One long wall of a low driverless tug, both skin and main beam of its welded frame. 200 a year. Datum: the floor under the vehicle's middle; x along, z up, in mm.

- Outline shared with lids and noses: deck at z 315 to x ±660, slope to z 263 at ±895, step at z 117 out to ±1000. The noses are 4 mm sheet, bent to 4 mm inside and 8 mm outside radius.
- Drive wheels, Ø150, stand at x ±415; staff reach them and their brake levers from outside.
- Castor wheels, Ø75, at x ±780 swing nearly 7 mm past the wall's inner face.
- A rubbing strip is held by M4 screws: pairs at z 183 ±13.5 at x ±175, ±525 and ±875, and singles at z 196.5 at x 0, ±368 and ±736.
- Carries half of a 250 kg vehicle between the castors.
- Floor clearance at least 20 mm.
- The frame hangs by its sides for painting.

The wall has to be a beam and a finished skin at once, so I cut it from one 6 mm S235 plate by laser. It welds easily and is thick enough to tap M4 directly for the strip's 17 screws.

The lower edge is at z 25. Trapezoid arches, 270 mm wide at the base and reaching up to z 156, open the drive wheels to a hand. Above them 159 mm of plate remain. If the whole mid-span moment acted there, 1,226 N × 1.56 m / 4 = 478 N m, the stress would be 478,000 / 25,300 = 19 N/mm².

The castor notches rise to z 87, 12 mm above the wheels that swing through them. The step's corners have radii of 8 and 4 mm, to follow the bent nose. Arch and notch corners are rounded too. Two 8 mm holes near the deck's ends take the paint hooks and are plugged afterwards.

The part in CadQuery (millimetres):

```python
"""Side plate, drawn lying flat: x runs along the vehicle, y is the height above the floor (the brief's z), and z goes from the inner face out to the skin."""

import cadquery as cq

BOTH = (1, -1)
HALF_L = 1000
WALL = 6
SKIRT_Z, STEP_Z, BROW_Z, DECK_Z = 25, 117, 263, 315
STEP_X, DECK_X = 895, 660
DRIVE_X = 415
CASTOR_X = 780
ARCH_BASE, ARCH_TOP, ARCH_Z, ARCH_R = 270, 128, 156, 18  # cut-outs at the drive wheels
NOTCH_L, NOTCH_Z, NOTCH_CUT = 164, 87, 28  # cut-outs at the castors
PLUG_X, PLUG_Z, PLUG_D = 652, 294, 8  # holes that the frame hangs by in the paint shop
BAND_Z = 183
BAND_ROW = 13.5  # six pairs of screws, and five more in the upper row
BAND_D = 4
BAND_SCREWS = [(350 * (k - 2.5), s * BAND_ROW) for k in range(6) for s in BOTH] + [(368 * (k - 2), BAND_ROW) for k in range(5)]
NOSE_T = 4


def mirrored(points):
    """An outline from its right half."""
    return [*points, *[(-x, y) for x, y in points[::-1]]]


def slab(points):
    """A piece of the plate's thickness from the right half of its outline."""
    return cq.Workplane("XY").polyline(mirrored(points)).close().extrude(WALL)


def round_corners(body, radius, test):
    """Fillets the upright edges whose x and y pass the test."""
    return body.edges("|Z").filter(lambda e: test(e.Center().x, e.Center().y)).fillet(radius)


PLUG_SPOTS = [(s * PLUG_X, PLUG_Z) for s in BOTH]

plate = slab([(HALF_L, SKIRT_Z), (HALF_L, STEP_Z), (STEP_X, STEP_Z), (STEP_X, BROW_Z), (DECK_X, DECK_Z)])
plate = round_corners(plate, 2 * NOSE_T, lambda x, y: abs(y - STEP_Z) < 0.01 and abs(x) > STEP_X + 1)
plate = round_corners(plate, NOSE_T, lambda x, y: abs(y - STEP_Z) < 0.01 and abs(x) < STEP_X + 1)

arch = slab([(ARCH_BASE / 2, SKIRT_Z), (ARCH_TOP / 2, ARCH_Z)])
for s in BOTH:
    plate = plate.cut(arch.translate((s * DRIVE_X, 0, 0)))
plate = round_corners(plate, ARCH_R, lambda x, y: abs(y - ARCH_Z) < 0.01)

notch = slab([(NOTCH_L / 2, SKIRT_Z), (NOTCH_L / 2, NOTCH_Z - NOTCH_CUT), (NOTCH_L / 2 - NOTCH_CUT, NOTCH_Z)])
for s in BOTH:
    plate = plate.cut(notch.translate((s * CASTOR_X, 0, 0)))
plate = round_corners(plate, WALL, lambda x, y: SKIRT_Z + 1 < y < NOTCH_Z + 1)
plate = round_corners(plate, WALL / 2, lambda x, y: y < SKIRT_Z + 1 and abs(x) < HALF_L - 1)

result = (
    plate.faces(">Z")
    .workplane(origin=(0, 0, WALL))
    .pushPoints(PLUG_SPOTS)
    .hole(PLUG_D)
    .pushPoints([(x, y + BAND_Z) for x, y in BAND_SCREWS])
    .hole(BAND_D)
)
```
